A circuit breaker closes its contacts with two nested compression springs. This part sits on top of them and takes the push of a swinging lever.

Heights in mm from the springs' fixed seat, on their axis: discharged, then fully compressed.
- Outer spring, 36.4 outside and 27.4 inside: upper end at 103.4, then 64.7.
- Inner spring, 26 outside and 19.6 inside: upper end 3 lower.
- Guide: a fixed rod of 11.94 diameter that ends at 74. A fixed sleeve round its foot ends at 12.
- Two lever rollers of 20 diameter press from above at 120.4, then 81.7. They lie 3.3 to 8.9 either side of the middle and wander 3.1 off the axis. The lever's plates are 18 apart.
- A loose yoke, 8 thick with a 17.3 bore, lies on the part; its underside is at 107.4, discharged. There two dampers above the yoke stop it and the part, and hold the springs' 300 N.
- Force 300 N, then about 960 N; 15,000 operations.
- 3,000 a year.

The cap must centre both springs, stay upright on the rod and bear two hard rollers.

Each roller presses with 480 N on a line 4.6 mm long: 0.418 x √(480 x 210,000 / (4.6 x 10)) = 620 MPa. That would dent mild steel, so I turn the cap from tempered 42CrMo4 and blacken it. Every surface is round about one axis.

A flange of 38 x 4 carries the outer spring. A pilot of 27 x 3 centres that spring, and its face is the inner spring's seat. The inner spring is centred by an 18 mm sleeve.

The 12 mm bore holds 22 mm of rod when discharged, nearly two diameters. The sleeve reaches 51.8 below the flange. At full compression it stops 0.9 above the fixed sleeve, and the bore's end stays 1.7 above the rod.

The 17 mm head clears the lever's plates by 0.5 a side and lifts the rollers 5 above the yoke.

CAD program (FreeCAD, mm):

```python
"""Spring cap. Its pilot centres the outer spring, and is the seat of the inner one.
z = 0 is the flange's underside, where the outer spring ends: 103.4 above the springs' fixed seat when discharged."""

import FreeCAD as App
import Part
from FreeCAD import Vector

LINK_T = 4
LEVER_X = 11
CAP_HEAD = 17
CAP_FLANGE = 4
CAP_L = 51.8
SPRING_D = 38
SPRING_PILOT = 27
PILOT_H = 3
SPRING_SLEEVE = 18
GUIDE_D = 12


def turned(start, *steps):
    """A stepped round on the z axis: each step is (diameter, where it ends)."""
    rounds = []
    for d, end in steps:
        rounds.append(Part.makeCylinder(d / 2, end - start, Vector(0, 0, start)))
        start = end
    return rounds[0].multiFuse(rounds[1:]).removeSplitter()


LEVER_GAP = 2 * LEVER_X - LINK_T - 0.2

cap = turned(-CAP_L, (SPRING_SLEEVE, -PILOT_H), (SPRING_PILOT, 0), (SPRING_D, CAP_FLANGE), (LEVER_GAP - 0.8, CAP_HEAD))
bore = Part.makeCylinder(GUIDE_D / 2, CAP_L + CAP_HEAD - 6, Vector(0, 0, -CAP_L))

result = cap.cut(bore)
Part.show(result)
```
